When a camera's shutter runs, a pawl strikes this lever, and the lever swings two thin blades open; a spring then returns it.

From the pivot's axis (x, y):
- Pivot: a bush 4.03 mm outside, 3.2 mm long, on a fixed post.
- Blade pin: unhardened steel (ISO 2338), 1.5 mm, at (-5, -1.95), reaching rearward.
- Struck pin: unhardened steel (ISO 2338), 1.5 mm, at (-1.45, -3.73), reaching forward. The pawl hits it with an estimated 55 N, 2 mm in front of this lever's middle plane.
- Return spring: 0.25 mm wire with a loop end, anchored at (16.2, 5.1).
- Swing: 42.6 degrees.
- Room: the lens axis is at (-5, 19). Keep between 14.4 and 27.3 mm from it.

Both pins must stay tight and square for years. The yearly number is 20,000.

The pins decide this piece. A 55 N blow 2 mm off the middle plane twists the struck pin in its hole with 110 N mm. In a 1.2 mm thick seat this gives an edge pressure of 6 x 110 / (1.5 x 1.2²) + 55 / (1.5 x 1.2), about 340 MPa. Soft drawing steel yields near 200 MPa and would let the pin work loose. Half-hard cold-rolled strip, taken here at the 355 MPa of S355, leaves almost no margin, so this seat is the spot to test. The unhardened pin takes the same pressure, so the test must cover it too.

The lever is blanked from that strip in a compound die. The holes are then reamed, as a punched edge isn't parallel enough for a press fit: 4.00 mm for the bush, and 1.48 mm for the pins, 0.02 mm tight.

Eyes 4 mm across leave about 1.26 mm of metal round each pin, and the hub is 7.2 mm across. A separate arm, 3.8 mm wide, has a 1.2 mm hole for the spring's loop. All of it stays inside the room given as it swings. Nickel plating keeps off rust.

The model, in FreeCAD:

```python
"""Blade lever. The origin is on the lens axis, with the pivot at (5, -19); z runs forward."""

import FreeCAD as App
import Part
from FreeCAD import Vector
from math import asin, cos, degrees, radians, sin

LEVER_T = 1.2
ARM_Z = 7
STEEL_PIN = 1.5
PIN_SEAT = STEEL_PIN - 0.02
BUSH_D = 4
HUB_R = 3.6
EYE_R = 2
DOG_R = 4
PEG = (5, 19)
THROW = 1.95
RING_EYE = 3.8
NOSE_W = 2
NOSE_ANGLE = -85.3


def polar(r, angle, about=Vector(0, 0, 0)):
    return about + Vector(r * cos(radians(angle)), r * sin(radians(angle)), 0)


PEGS = [Vector(side * PEG[0], -PEG[1], ARM_Z) for side in (-1, 1)]
BLADE_HUB = PEGS[1]
BLADE_PIN = Vector(0, -PEG[1] - THROW, ARM_Z)
BLADE_HOOK = polar(4.5, -30, BLADE_HUB)
DOG = polar(DOG_R, NOSE_ANGLE - degrees(asin((NOSE_W + STEEL_PIN) / 2 / DOG_R)), BLADE_HUB)


def link(a, b, width):
    """A round-ended bar between two centres."""
    d = b - a
    along = d * (width / 2 / d.Length)
    across = Vector(-along.y, along.x, 0)
    outline = Part.Wire([
        Part.LineSegment(a - across, b - across).toShape(),
        Part.Arc(b - across, b + along, b + across).toShape(),
        Part.LineSegment(b + across, a + across).toShape(),
        Part.Arc(a + across, a - along, a - across).toShape(),
    ])
    return Part.Face(outline).extrude(Vector(0, 0, LEVER_T))


def disc(at, r):
    """A round of the lever's thickness."""
    return Part.makeCylinder(r, LEVER_T, at)


part = disc(BLADE_HUB, HUB_R)
for end in (BLADE_PIN, BLADE_HOOK):
    part = part.fuse(link(BLADE_HUB, end, RING_EYE))
for eye in (BLADE_PIN, DOG):
    part = part.fuse(disc(eye, EYE_R))
part = part.removeSplitter()

# the reamed holes for bush and pins, and the hook's hole
for at, d in [(BLADE_HUB, BUSH_D), (BLADE_PIN, PIN_SEAT), (DOG, PIN_SEAT), (BLADE_HOOK, 1.2)]:
    part = part.cut(disc(at, d / 2))

result = part.removeSplitter()
Part.show(result)
```
